A magnetic angle sensor sits just behind a motor's brake, and the coil's stray field must be kept from it. The part for this lies flat on the rear shield, in a round recess 46 mm across at its floor, with a 0.55 mm radius in the corner, under a plastic sensor carrier. It also closes the bearing's 28 mm seat, where a wave spring of 20.8 to 27.6 mm presses on it with 60 N. An 11 mm hub turns through its middle. Two 2.4 mm pegs pass at radius 20, opposite each other, and three M2.5 screws at radius 17.5, the first 30 degrees from a peg and the others 120 degrees apart. 20,000 a year, in dry air near 100 °C.

Steel gives the stray field an easier path than the air behind it, and it is stiff enough to back the spring. A flat disc of 0.8 mm does both jobs, pierced and blanked in a progressive die from galvanised strip. The zinc is already on, and bare cut edges do no harm in dry air.

The disc is 44.4 mm across, which covers the sensor's surroundings and lets it lie flat in the recess. A disc of 45.4 mm would have 0.3 mm of room all round, less than the corner's radius, so its edge would stand about 0.04 mm up on that radius, and higher on one side when it lies off centre. The 44.4 mm disc clears the radius even 0.2 mm off centre and leaves 0.8 mm of metal outside the peg holes, as much as the sheet is thick. Its middle hole is 14 mm: 1.5 mm clear of the turning hub all round, yet well inside the spring's 20.8 mm, so the spring has a full seat.

The peg holes are 2.8 mm and the screw holes 2.9, both loose. The pegs have to find the shield behind and must not be steered by this sheet.

The model, in FreeCAD:

```python
"""Encoder screen."""

import math

import FreeCAD as App
import Part
from FreeCAD import Vector

SCREEN_T, SCREEN_D, SCREEN_BORE = 0.8, 44.4, 14  # it also caps the rear bearing's seat, and clears the radius in the recess's corner
CARRIER_PEG = 2.4
CARRIER_PEG_R = 20
CARRIER_PLAY = 0.1
BOARD_SCREW_R = 17.5
BOARD_SCREW_ANGLE = 30
BOARD_HOLE = 2.7


def tube(outside, bore, length):
    ring = Part.makeCylinder(outside / 2, length)
    return ring.cut(Part.makeCylinder(bore / 2, length + 2, Vector(0, 0, -1)))


def polar_holes(hole_radius, radius, count, start_angle=0):
    holes = []
    for i in range(count):
        angle = math.radians(start_angle + i * 360 / count)
        base = Vector(radius * math.cos(angle), radius * math.sin(angle), -1)
        holes.append(Part.makeCylinder(hole_radius, SCREEN_T + 2, base))
    return holes


screen = tube(SCREEN_D, SCREEN_BORE, SCREEN_T)
holes = polar_holes(CARRIER_PEG / 2 + 2 * CARRIER_PLAY, CARRIER_PEG_R, 2)
holes += polar_holes((BOARD_HOLE + 0.2) / 2, BOARD_SCREW_R, 3, BOARD_SCREW_ANGLE)
for hole in holes:
    screen = screen.cut(hole)

result = screen
Part.show(result)
```
